This link joins the shoulder and elbow of a small robot arm and stands beside both joints. Datum: the shoulder axis on the mounting plane, x forward, z toward the elbow axis at z 290.

- Shoulder flange: pilot Ø30 × 4, eight M6 threads on Ø46 from 22.5°, dowel Ø5 at x 23.
- Elbow flange: pilot Ø20 × 4, six M5 threads on Ø33 from 30°, dowel Ø4 at x 16.5.
- Pressed stop pins, 20 mm proud: Ø10 × 50 at z −62 (6 kN), Ø8 × 45 at z 341.5 (3 kN).
- Flat cover on the mounting plane, M5 at (±37, 75) and (±39, 232); it may carry no load.
- Cables under it, 65 wide and 25 deep; M4 tie at (0, 150), M4 earth at (18, 186), both seated 28 deep. The cables come in through slots in the drums, at radius 62.5 round the shoulder axis and 51 round the elbow axis.
- Press-in caps Ø62 and Ø47 close the back of the hubs.
- Twist 60 N m; at least 15,000 N m/rad.
- Drums turn 2 mm in front of the plane.
- 600 a year.

Twist decides this part, because the cable side must stay open. A 4 mm deck, 30 mm behind the mounting plane, therefore closes a box against the 4 mm back wall. Its mid-line area is about 20 × 86 = 1,720 mm², so J = 4 × 1,720² / 51 = 232,000 mm⁴, and 27 GPa × J / 290 mm gives about 22,000 N m/rad. The deck's two Ø26 windows cost a little of that.

Such a closed room needs a core, so the arm is sand-cast in A356. The windows hold the box's core and let its sand out.

The narrowest place is 92 mm wide, which leaves about 80 mm inside for the cables. The Ø11 bosses of the cover's screws leave less. With the two lower screws at the brief's (±37, 75), they leave only 2 × (37 − 5.5) = 63 mm at the mounting plane, and a little less further in, where the cables need 65. These two screws therefore stand at (±39, 74), which leaves 2 × (39 − 5.5) = 67 mm at the plane and still over 65 at 25 deep. Both places lie 83.6 mm from the shoulder axis, so the screw heads swing on the same circle. The cover's designer is asked to move its two lower holes to match, 2 mm outward and 1 mm toward the shoulder. This must be settled before the pattern is made: a cover drilled to the brief misses these two threads by √(2² + 1²) = 2.2 mm, and a Ø5.5 hole gives an M5 screw only 0.25 mm each way. Each hub has a 12 mm web for the flange screws, reached through the Ø62 and Ø47 bores from the back. Cast lugs run through to the back wall behind both stop pins. Both hubs are machined in one set-up, so the two axes stay parallel.

The part in build123d (millimetres):

```python
"""Lower arm. The mounting plane is at y = 88 here, and the back at y = 142; x and z are the brief's."""

import functools
import math
from types import SimpleNamespace as Sizes
from build123d import *

def polar(r, angle):
    return r * math.cos(math.radians(angle)), r * math.sin(math.radians(angle))


def circle_of(d, count, first=0):
    return [polar(d / 2, first + 360 * k / count) for k in range(count)]


ARM_LENGTH = 290
RANGES = dict(J1=(-170, 170), J2=(-45, 150), J3=(-190, 72), J4=(-190, 190), J5=(-125, 125), J6=(-360, 360))  # from the upright pose; forward and down are plus
DRAFT = 1.5
SLOPE = math.tan(math.radians(DRAFT))
PAD_BLEND = 2.5
LEAD = 0.5  # lead-in chamfer
TIGHT = 0.02  # off the diameter of a hole for a pressed pin
PITCH = {3: 0.5, 4: 0.7, 5: 0.8, 6: 1, 8: 1.25, 10: 1.5, 12: 1.75}
TAP_DRILL = {3: 2.5, 4: 3.3, 5: 4.2, 6: 5, 8: 6.8, 10: 8.5, 12: 10.2}
CLEAR = {3: 3.4, 4: 4.5, 5: 5.5, 6: 6.6}
POINT = 140  # drill point
ARM_NEAR = 88
ARM_FAR = 142
ARM_WALL = 6
ARM_DECK, ARM_SKIN, DECK_ENDS = 118, 4, (0, ARM_LENGTH)  # the deck's near face; the thickness of deck and far wall; where the deck begins and ends
DECK_WINDOWS, DECK_WINDOW = (95, 215), 26  # hold the box's core, and let its sand out
HUB_R = (74, 62)
WAIST = [(54, 40), (46, 160), (51, 262)]  # half width, height
ARM_SCREWS = [(s * x, z) for x, z in ((39, 74), (39, 232)) for s in (-1, 1)]  # so far out that the cables pass between their bosses
ARM_BOSS_R = (38, 29)
ARM_POCKET = (62, 47)
ARM_WEB = 12
ARM_TIE, ARM_EARTH, ARM_STUD_D = (0, 150), (18, 186), 11  # bosses for the harness tie and the earth screw
MOTOR_200 = Sizes(watts=200, side=60, corner=30, flange=6, spigot=50, circle=70, m=5, screws=4, lengths=(72, 36, 24), neck=14, grams=(850, 280, 380, 90))
MOTOR_100 = Sizes(watts=100, side=40, corner=19, flange=5, spigot=30, circle=46, m=4, screws=2, lengths=(70, 36, 26), neck=12, grams=(400, 120, 210, 70))


def drive_sizes(**given):
    """A drive's sizes, and its stations along z: the output face is 0 and the motor lies below."""
    g = Sizes(**given)
    g.race = -g.land - g.bearing[2]  # the bearing's inner end
    g.boss_z = g.race - g.disc_t  # the cup's output face
    g.spigot_z = g.boss_z - 2.5  # the end of the flange's spigot, inside the cup
    g.seat = round(g.boss_z - g.cup, 1)  # the rigid ring's two faces
    g.back = round(g.seat - g.width, 1)
    g.hub_end = round(g.back - g.proud, 1)
    return g


G25 = drive_sizes(size=25, od=85, width=10, circle=75, count=12, first=15, m=4, pitch_d=63.5, cup=21.8, boss=40, boss_t=5.3, boss_bore=20, boss_circle=30, boss_count=8, boss_m=6,
                  proud=5.2, hub=25, shaft=11, key=4, grams=(210, 84, 126), bearing=(60, 90, 13), bearing_grams=(173, 127), seal=(70, 85, 8), land=12, disc_t=9, washer_t=2,
                  out_pilot=30, out_circle=46, out_count=8, out_m=6, out_depth=12, dowel=5, flange=112, mount=-30, body=90, bolt_circle=101, bolt_m=5, motor=MOTOR_200, motor_z=-85,
                  input_seal=(14, 24, 6), plate_holes=(0, 3, 8, 11), screws=Sizes(cup=25, ring=16, plate=30, retainer=12, bolt=35, out=20, motor=14))
G20 = drive_sizes(size=20, od=70, width=7.5, circle=62, count=12, first=15, m=3, pitch_d=50.8, cup=21.3, boss=32, boss_t=4.3, boss_bore=16, boss_circle=24, boss_count=8, boss_m=5,
                  proud=4.7, hub=21, shaft=9, key=3, grams=(130, 56, 84), bearing=(40, 65, 10), bearing_grams=(85, 65), seal=(50, 62, 7), land=11, disc_t=6.5, washer_t=2,
                  out_pilot=20, out_circle=33, out_count=6, out_m=5, out_depth=7.5, dowel=4, flange=92, mount=-25, body=75, bolt_circle=83, bolt_m=4, motor=MOTOR_100, motor_z=-71.5,
                  input_seal=(12, 22, 5), plate_holes=(0, 3, 6, 9), screws=Sizes(cup=20, ring=14, plate=25, retainer=10, bolt=30, out=18, motor=12))
SHOULDER_END = Sizes(gear=G25, slot=(62.5, 10, 26, 49), track=(62, 12), buffer=24, lug=14, pin=270, pin_size=(10, 50, 30), swing=[-a for a in RANGES["J2"][::-1]], zero=(90, 73, 77))
ELBOW_END = Sizes(gear=G20, slot=(51, 10, 197.5, 224.5), track=(51.5, 10), buffer=15, lug=5.5, pin=90, pin_size=(8, 45, 25), swing=RANGES["J3"], zero=(270, 60.5, 76))


def facing(origin, way, across=None):
    """A place whose z points along way."""
    return Location(Plane(origin, x_dir=across or ((0, 1, 0) if abs(way[0]) > 0.9 else (1, 0, 0)), z_dir=way))


def half_section(profile):
    """The face to revolve about Z, from corners (radius, z); a third number breaks the corner, a negative one rounds it."""
    with BuildSketch(Plane.XZ) as face:
        with BuildLine():
            Polyline([p[:2] for p in profile], close=True)
        make_face()
        for r, z, size in [p for p in profile if len(p) == 3]:
            corner = face.vertices().sort_by_distance((r, z, 0))[0]
            chamfer(corner, size) if size > 0 else fillet(corner, -size)
    return face.sketch


def spun(profile):
    with BuildPart() as solid:
        revolve(half_section(profile), Axis.Z)
    return solid.part


def point_of(d):
    """The height of a drill's point."""
    return d / 2 / math.tan(math.radians(POINT / 2))


def hole(kind, d, depth, wall, **more):
    """A hole going down from z = 0, with the cutter that shapes it; wall: its corners (radius, z) from mouth to axis."""
    return Sizes(kind=kind, d=d, depth=depth, cutter=spun([(0, 0), *wall]), **more)


@functools.cache
def tapped(m, depth, through=0):
    """A blind one is drilled three pitches deeper than its thread."""
    core, end = TAP_DRILL[m], round(depth + 3 * PITCH[m], 1)
    floor = [(0, -depth)] if through else [(core / 2, -depth), (core / 2, -end), (0, -end - point_of(core))]
    return hole("tapped", m, depth, [(m / 2, 0), (m / 2, -depth), *floor], core=core, end=end, through=through)


@functools.cache
def reamed(d, depth, through=0):
    """A dowel hole; a blind one is drilled a little deeper."""
    core, end = round(d - 0.2, 1), depth + 1
    floor = [(0, -depth)] if through else [(core / 2, -depth), (core / 2, -end), (0, -end - point_of(core))]
    return hole("reamed", d, depth, [(d / 2, 0), (d / 2, -depth), *floor], core=core, end=end, through=through)


@functools.cache
def drilled(d, depth, sink=0, sink_depth=0):
    """A plain hole, with a counterbore if asked."""
    mouth = [(sink / 2, 0), (sink / 2, -sink_depth), (d / 2, -sink_depth)] if sink else [(d / 2, 0)]
    return hole("drilled", d, depth, [*mouth, (d / 2, -depth), (0, -depth)], sink=sink, sink_depth=sink_depth)


@functools.cache
def bored(d, depth):
    """A seat, with its lead-in."""
    return hole("bored", d, depth, [(d / 2 + LEAD, 0), (d / 2, -LEAD), (d / 2, -depth), (0, -depth)])


HOLE_TABLE = []  # every hole that has been cut, with its places


def holes(kind, face, spots=((0, 0),)):
    """Cuts a hole at each spot of a face, in the part being built."""
    places = [face * Pos(*spot) for spot in spots]
    HOLE_TABLE.append((kind, places))
    with Locations(*places):
        add(kind.cutter, mode=Mode.SUBTRACT)


NEAR = (0, -1, 0)
FAR = (0, 1, 0)
LOW = (Align.CENTER, Align.CENTER, Align.MIN)


def near(y, x=0, z=0):
    """A face that looks toward -y; its spots are (x, z)."""
    return facing((x, y, z), NEAR)


def far(y, x=0, z=0):
    """A face that looks toward +y; its spots are (x, -z)."""
    return facing((x, y, z), FAR)


def arm_outline(by):
    """The lower arm from the side, by smaller all round; its y runs up the arm."""
    with BuildSketch() as outline:
        with BuildLine():
            side = [(x - by, z) for x, z in WAIST]
            ThreePointArc(*side)
            ThreePointArc(*[(-x, z) for x, z in side])
            Line(side[0], (-side[0][0], side[0][1]))
            Line(side[2], (-side[2][0], side[2][1]))
        make_face()
        for z, r in zip((0, ARM_LENGTH), HUB_R):
            with Locations(Pos(0, z) * Rot(0, 0, -90 if z else 90)):
                Circle(r - by)
        fillet(outline.vertices(), 12 + by)
    return outline.sketch.face()


def arm_slab(levels):
    """A solid through outlines (by, y)."""
    return Solid.make_loft([near(y) * arm_outline(by).outer_wire() for by, y in levels], True)


@functools.cache
def arm_form():
    with BuildPart() as arm:
        add(arm_slab([(0, ARM_NEAR), (SLOPE * (ARM_FAR - ARM_NEAR), ARM_FAR)]))
        fillet(arm.edges().group_by(Axis.Y)[-1], 7)
    return arm.part


def out_bolts(g):
    return circle_of(g.out_circle, g.out_count, 180 / g.out_count)


def out_dowel(g):
    return [(g.out_circle / 2, 0)]


def output_seat(g, face, web):
    """What a drive's output flange is bolted to: pilot bore, bolt holes and dowel hole through a web."""
    holes(bored(g.out_pilot, web + 1), face)
    holes(drilled(CLEAR[g.out_m], web + 1), face, out_bolts(g))
    holes(reamed(g.dowel, web + 1, 1), face, out_dowel(g))


ARM_ENDS = [(SHOULDER_END, 0), (ELBOW_END, ARM_LENGTH)]
ARM_FLOOR, ARM_SEAT = ARM_FAR - ARM_SKIN, ARM_DECK - 2


def stop_pin_at(end, z):
    return Vector(*polar(end.track[0], end.pin)) + Vector(0, z)


@functools.cache
def arm_room():
    """The lower arm's channel and box, round its deck, hub bosses, stop lugs, screw bosses and tie posts."""
    deep, wall = ARM_FLOOR - ARM_NEAR, lambda y: ARM_WALL - 1 + 1.2 * SLOPE * (y - ARM_NEAR)
    with BuildPart() as room:
        add(arm_slab([(wall(y), y) for y in (ARM_NEAR, ARM_FLOOR)]))
        fillet(room.edges().group_by(Axis.Y)[-1], 3)
        with BuildPart(mode=Mode.PRIVATE) as deck:  # with its blends into the side walls
            with Locations((0, ARM_DECK + ARM_SKIN / 2, DECK_ENDS[0])):
                Box(4 * HUB_R[0], ARM_SKIN + 2 * PAD_BLEND, DECK_ENDS[1] - DECK_ENDS[0], align=LOW)
            for face, way in ((ARM_DECK, -1), (ARM_DECK + ARM_SKIN, 1)):
                add(arm_slab([(wall(face) + PAD_BLEND, face), (wall(face) - 0.5, face + way * (PAD_BLEND + 0.5))]), mode=Mode.SUBTRACT)
            with Locations(*[near(ARM_DECK, 0, z) for z in DECK_WINDOWS]):
                Cylinder(DECK_WINDOW / 2, 4 * ARM_SKIN, mode=Mode.SUBTRACT)
        add(deck.part, mode=Mode.SUBTRACT)
        for (end, z), r in zip(ARM_ENDS, ARM_BOSS_R):
            with Locations(near(ARM_NEAR, 0, z)):
                add(spun([(0, 0), (r, 0), (r + 1.4, -deep + 3), (r + 4.4, -deep - 0.2), (r + 4.4, -deep - 1), (0, -deep - 1)]), mode=Mode.SUBTRACT)
        screw_lugs = [(Vector(x, z), 0 if x > 0 else 180, 11, 6) for x, z in ARM_SCREWS]
        stop_lugs = [(stop_pin_at(end, z), end.pin, 2 * end.pin_size[0], 7.5) for end, z in ARM_ENDS]
        for lugs, floor in ((screw_lugs, ARM_DECK), (stop_lugs, ARM_FLOOR)):
            with BuildSketch(Plane.XZ.offset(-ARM_NEAR)):
                for spot, out, width, shift in lugs:
                    with Locations(spot + Vector(*polar(shift, out))):
                        SlotCenterToCenter(12, width, rotation=out)
            extrude(amount=ARM_NEAR - floor - 1, taper=-DRAFT, mode=Mode.SUBTRACT)
        with Locations(*[far(ARM_SEAT - 2, x, z) for x, z in (ARM_TIE, ARM_EARTH)]):
            Cone(ARM_STUD_D / 2, ARM_STUD_D / 2 + 1, ARM_FLOOR - ARM_SEAT + 3, align=LOW, mode=Mode.SUBTRACT)
    return room.part


with BuildPart() as arm:
    add(arm_form())
    add(arm_room(), mode=Mode.SUBTRACT)
    for (end, z), pocket in zip(ARM_ENDS, ARM_POCKET):
        holes(bored(pocket, ARM_FAR - ARM_NEAR - ARM_WEB), far(ARM_FAR, 0, z))
        output_seat(end.gear, near(ARM_NEAR, 0, z), ARM_WEB)
        holes(reamed(end.pin_size[0] - TIGHT, end.pin_size[2]), near(ARM_NEAR), [stop_pin_at(end, z)])
    holes(tapped(5, 10), near(ARM_NEAR), ARM_SCREWS)
    holes(drilled(ARM_STUD_D + 2, 2), near(ARM_SEAT - 2), [ARM_TIE, ARM_EARTH])
    holes(tapped(4, 8.5), near(ARM_SEAT), [ARM_TIE, ARM_EARTH])

result = arm.part
```
